- Presses a data cable's jacket into a saddle, so that a 50 N pull doesn't reach the wires.
- Datum: the saddle part's front shoulder (y 0, backward); z 0 is 3.5 above the saddle's lowest line (mm).
- Saddle: radius 3.3, in a block 4.4 wide, with a groove across it from y 2.2 to 3.0. The floor beside it is at z -5.0.
- Guide slots: 12.9 wide and 1.4 long from y 0, open at the top, floor at z -1.8, front corners bevelled by 1.0.
- Ratchet: side walls at x ±5.7, from y 1.4 to 3.6, tops at z 6.7. Notches 0.4 deep have ledges every 0.4, from z 6.45 down to 2.45.
- Housing roof in front: up to z 8.8.
- Jackets: 4.83 to 6.35.
- Closed by a thumb with up to 50 N, and freed by hand without tools.
- Indoors, V-0 plastic.
- One per jack, 5,000,000 a year.

Jackets differ by 1.5 mm, so the clip has to hold at many heights. Two pawls with four teeth each lock it in steps of 0.4 mm.

The pawls stand on arms 1.1 mm thick and about 10.3 mm long, with curled tops that rise above the walls. Squeezing the tops draws the teeth out. The thumb pad stops them after 1.75 mm: 1.5 x 1.1 x 1.75 / 10.3² = 2.7% strain, which nylon bears repeatedly. The clip is moulded in PA6 V0, with two side slides for the gaps between plate and arms.

A plate of 12.7 x 1.2 mm runs in the guide slots. Below the pad, a curved window frees an arch, 0.8 mm thick at its sides and 1.1 at its crown, so that it springs on the jacket. A tooth 0.5 mm deep under its crown presses the jacket into the saddle's groove.

The grip on real jackets has to be tested, also with damp nylon, which is softer.

The model, in CadQuery:

```python
"""Strain relief clip. Its origin is on the plate's front face, under the arch's crown: y 0.1, z 0.8 from the brief's datum at the last click."""

import math

import cadquery as cq

PLAY = 0.1
FAR = 20.0  # clear of every piece
TOOTH_X, TOOTH_Z, TOOTH_DEPTH, TOOTH_PITCH, TEETH = 5.7, 6.45, 0.4, 0.4, 11
CLIP_Z = 0.8
CLIP_L = 5.3
PLATE_W, PLATE_T, PLATE_Z, PLATE_BEVEL = 12.7, 1.2, (-2.4, 8.5), 1.0
PAWL_X = 5.6
PAWL_Y = 1.8
PAWL_T = 1.1
PAWL_TEETH = 4
CURL_X, CURL_Z, CURL_R = 4.25, 7.35, 0.7
PAD_W, PAD_L, PAD_T = 5.0, 3.6, 1.5
CABLE_R, ARCH_T, ARCH_GAP, ARCH_ANGLE, FOOT_Z = 3.3, 0.8, 1.1, 35, (-4.6, -3.0)  # for jackets of 4.83 to 6.35
BITE, BITE_Y = 0.5, (2.2, 2.8)


def section(y):
    """The plane across the jack at y; a sketch on it is drawn in x and z."""
    return cq.Workplane("XZ", origin=(0, y, 0))


def block(width, y, z):
    """A rectangle of a centred width at y[0], extruded to y[1]."""
    return section(y[0]).center(0, sum(z) / 2).rect(width, z[1] - z[0]).extrude(y[0] - y[1])


def symmetric(half):
    return [*half, *((-x, y) for x, y in reversed(half))]


pawl, arm = TOOTH_Z - (TEETH - 1) * TOOTH_PITCH - CLIP_Z, PAWL_X - PAWL_T / 2

# plate, and the springy arch that a curved window sets free
# The plate's front corners are bevelled, so that its slots leave a full wall at the saddle part's shoulders.
side = PLATE_W / 2
plate = (
    cq.Workplane("XY", origin=(0, 0, PLATE_Z[0]))
    .polyline(symmetric([(side - PLATE_BEVEL, 0), (side, PLATE_BEVEL), (side, PLATE_T)]))
    .close()
    .extrude(PLATE_Z[1] - PLATE_Z[0])
)

arch_r = CABLE_R + ARCH_T
window_r = arch_r + ARCH_GAP
sin_a, cos_a = math.sin(math.radians(ARCH_ANGLE)), math.cos(math.radians(ARCH_ANGLE))
end_x = (arch_r + ARCH_GAP / 2) * sin_a + ARCH_GAP / 2 * cos_a
end_z = FOOT_Z[1] + (arch_r + ARCH_GAP / 2) * cos_a - ARCH_GAP / 2 * sin_a
window = (
    section(0)
    .moveTo(-arch_r * sin_a, FOOT_Z[1] + arch_r * cos_a)
    .threePointArc((0, FOOT_Z[1] + arch_r), (arch_r * sin_a, FOOT_Z[1] + arch_r * cos_a))
    .threePointArc((end_x, end_z), (window_r * sin_a, FOOT_Z[1] + window_r * cos_a))
    .threePointArc((0, FOOT_Z[1] + window_r), (-window_r * sin_a, FOOT_Z[1] + window_r * cos_a))
    .threePointArc((-end_x, end_z), (-arch_r * sin_a, FOOT_Z[1] + arch_r * cos_a))
    .close()
    .extrude(-PLATE_T)
)
arch = (
    section(0)
    .moveTo(-arch_r, FOOT_Z[1])
    .threePointArc((0, FOOT_Z[1] + arch_r), (arch_r, FOOT_Z[1]))
    .close()
    .extrude(-CLIP_L)
)
saddle = section(0).center(0, -FAR / 2).slot2D(FAR, 2 * CABLE_R, 90).extrude(-CLIP_L)
clip = (
    plate.cut(window)
    .union(block(2 * PAWL_X, (0, PLATE_T), (FOOT_Z[1], PLATE_Z[0])))
    .union(block(2 * PAWL_X, (0, CLIP_L), FOOT_Z))
    .union(arch)
    .cut(saddle)
)

# a tooth under its crown presses the jacket into the saddle's groove
clip = clip.union(block(CABLE_R, BITE_Y, (-BITE, 0)))

# a thumb pad over it, which also stops the pawl arms before they are overstrained
clip = clip.union(block(PAD_W, (PLATE_T, PAD_L), (PLATE_Z[1] - PAD_T, PLATE_Z[1])))

# two pawl arms stand on its feet; squeezing their curled tops draws the pawls out of the teeth
curl_x, curl_z = arm - CURL_R, CURL_Z - CURL_R
outer_r, inner_r = CURL_R + PAWL_T / 2, CURL_R - PAWL_T / 2
diagonal = math.sqrt(0.5)
profile = (
    section(PAWL_Y)
    .moveTo(PAWL_X - PAWL_T, FOOT_Z[1])
    .lineTo(PAWL_X, FOOT_Z[1])
    .lineTo(PAWL_X, pawl - TOOTH_PITCH)
)
for k in range(PAWL_TEETH):
    top = pawl + k * TOOTH_PITCH
    profile = profile.lineTo(TOOTH_X - PLAY / 2, top - TOOTH_PITCH).lineTo(TOOTH_X + TOOTH_DEPTH - PLAY / 2, top)
pawl_arm = (
    profile.lineTo(PAWL_X, pawl + (PAWL_TEETH - 1) * TOOTH_PITCH)
    .lineTo(PAWL_X, curl_z)
    .threePointArc((curl_x + outer_r * diagonal, curl_z + outer_r * diagonal), (curl_x, curl_z + outer_r))
    .lineTo(CURL_X, curl_z + outer_r)
    .lineTo(CURL_X, curl_z + inner_r)
    .lineTo(curl_x, curl_z + inner_r)
    .threePointArc((curl_x + inner_r * diagonal, curl_z + inner_r * diagonal), (curl_x + inner_r, curl_z))
    .close()
    .extrude(PAWL_Y - CLIP_L)
)
clip = clip.union(pawl_arm).union(pawl_arm.mirror("YZ"))

result = clip
```
